- Two such shafts lie across a mower's frame, and swing together to raise and lower the cutting deck. One part has to serve both places; 400 a year.
- Datum: middle of the shaft.
- Frame plates, 5 mm thick, stand with their inner faces at ±186 mm. The shaft pivots in them on M6 shoulder screws with 9 mm of thread.
- Cranks for the deck's links sit fast on it from ±166 to ±172 mm.
- On the front shaft only, handle arms sit fast from ±114 to ±120 mm.
- Movement: about 48° in all, by hand.
- Worst load, with the whole mower resting on its deck: 64 N m of torque together with 61 N m of bending, beside one handle arm.
- Mud and wet grass.

I take 16 mm round bar. Beside the handle arm, bending gives 61,000 / 402 = 152 MPa and torque 64,000 / 804 = 80 MPa. Together that is about 205 MPa, under the 235 MPa of S235. A 15 mm bar would reach 249 MPa, so this is the smallest whole size that holds.

The bar stays plain from end to end. The arms are welded on where each shaft needs them, so front and rear use the same piece, and mild steel takes the welds without preheating.

Bright bar is round and true enough as bought. It only needs facing to 371 mm, which leaves 0.5 mm to each frame plate, and a small chamfer. An M6 thread 14 mm deep in each end takes the shoulder screw. The threads are cut after welding, so that heat and spatter can't spoil them.

CAD program (build123d, mm):

```python
"""Rock shaft, along z from one end; its middle, the brief's datum, lies at z = 185.5."""

from build123d import *

LEAD = 0.5                        # lead-in chamfer of turned pieces
PITCH = {3: 0.5, 4: 0.7, 5: 0.8, 6: 1, 8: 1.25, 10: 1.5, 12: 1.75}                  # ISO 261
ROCK_D = 16
ROCK_HALF = 185.5


def contour(steps, lead=LEAD, bore=False):
    """(radius, z) along steps of (diameter, end), from z = 0, with a lead-in on each edge that stands out."""
    way, points, start = (-1 if bore else 1), [], 0
    for k, (d, end) in enumerate(steps):
        before = way * (d - steps[k - 1][0]) if k else 9
        after = way * (d - steps[k + 1][0]) if k + 1 < len(steps) else 9
        r = d / 2
        points += [(r - way * lead, start), (r, start + lead)] if before > 3 * lead else [(r, start)]
        points += [(r, end - lead), (r - way * lead, end)] if after > 3 * lead else [(r, end)]
        start = end
    return points


def section(outside, inside=None, lead=LEAD):
    """Half section of a turned piece, in the XZ plane."""
    bore = contour(inside, lead, True) if inside else [(0, 0), (0, outside[-1][1])]
    return half_section(contour(outside, lead) + bore[::-1])


def half_section(points):
    return Plane.XZ * Face(Wire.make_polygon(points))


def tapped(size, depth):
    """A blind thread below z = 0, with its tap drill three pitches deeper."""
    core, end = (size - PITCH[size]) / 2, depth + 3 * PITCH[size]
    return Solid.revolve(half_section([(0, 0), (size / 2, 0), (size / 2, -depth), (core, -depth), (core, -end), (0, -end - 0.6 * core)]), 360, Axis.Z)


ROCK_SHAFT = dict(outside=[(ROCK_D, 2 * ROCK_HALF)])

with BuildPart() as shaft:
    revolve(section(**ROCK_SHAFT), Axis.Z)
    with Locations((0, 0, 2 * ROCK_HALF), Rot(180, 0, 0)):
        add(tapped(6, 14), mode=Mode.SUBTRACT)

result = shaft.part
```
